Your part is the black ring that clamps a clear dome to a robot's body. Take the top face of the dome's flange and the dome's axis as datum, in mm.

The flange has a radius of 135. The dome's wall rises from it at radius 128.6, with a 3 mm fillet in the corner. Foam under the flange presses it up.

The seat below has an outer radius of 135.2, from 5.9 to 15.2 below the datum. It has six M3 threads that point outward, 10.5 below the datum and 60° apart, the first at the front. The body's shells end 15.8 below the datum.

If somebody lifts the robot by its dome, this ring carries 150 N. It is in plain view, in dry halls, and comes off for cleaning. We need 50 a year.

The ring has to reach over the flange and be held from the side. Its section is an upside-down L: a 2.5 mm lip on top and a 2.5 mm wall outside.

The lip comes in to radius 130 mm. Its lower inner edge is cut back by 1.5 mm so that it clears the dome's fillet and presses on flat flange. The wall's bore is 135.5 mm in radius, 0.3 mm larger than the seat, and slips over it by hand. The ring is 18 mm high and ends 0.3 mm above the shells.

Six countersunk holes match the seat's threads, so the screw heads lie flush. A lift of 150 N puts 25 N on each.

A ring 276 mm across, turned from solid, would be nearly all chips. Powder-printed PA12, painted black, needs no tool, and the top edge gets its 2 mm radius in the same step.

The part in CadQuery (millimetres):

```python
"""Collar. z = 0 is the ring's top face, 2.5 above the top face of the dome's flange; x points to the front."""

import math

import cadquery as cq

COLLAR_R = 138
COLLAR_H = 18
COLLAR_WALL = 2.5
COLLAR_SCREWS = 6
DOME_R = 127
COLLAR_LIP = DOME_R + 3
COLLAR_RELIEF = 1.5
COLLAR_SCREW_H = -13


def countersunk(body, plane, depth):
    """A hole for an ISO 10642 M3 screw."""
    return body.copyWorkplane(cq.Workplane(plane)).pushPoints([(0, 0)]).cskHole(3.4, 2 * 3.36, 90, depth)


lip, bore_r = COLLAR_LIP, COLLAR_R - COLLAR_WALL
collar = (
    cq.Workplane("XZ")
    .moveTo(lip, 0)
    .lineTo(COLLAR_R - 2, 0)
    .tangentArcPoint((2, -2))
    .lineTo(COLLAR_R, 1 - COLLAR_H)
    .tangentArcPoint((-1, -1))
    .lineTo(bore_r + 0.6, -COLLAR_H)
    .lineTo(bore_r, 0.6 - COLLAR_H)
    .lineTo(bore_r, -COLLAR_WALL)
    .lineTo(lip + COLLAR_RELIEF, -COLLAR_WALL)
    .lineTo(lip, COLLAR_RELIEF - COLLAR_WALL)
    .close()
    .revolve(360, (0, 0, 0), (0, 1, 0))
)

for k in range(COLLAR_SCREWS):
    a = math.radians(k * 360 / COLLAR_SCREWS)
    x, y = math.cos(a), math.sin(a)
    plane = cq.Plane(origin=(COLLAR_R * x, COLLAR_R * y, COLLAR_SCREW_H), xDir=(0, 0, 1), normal=(x, y, 0))
    collar = countersunk(collar, plane, 4)

result = collar
```
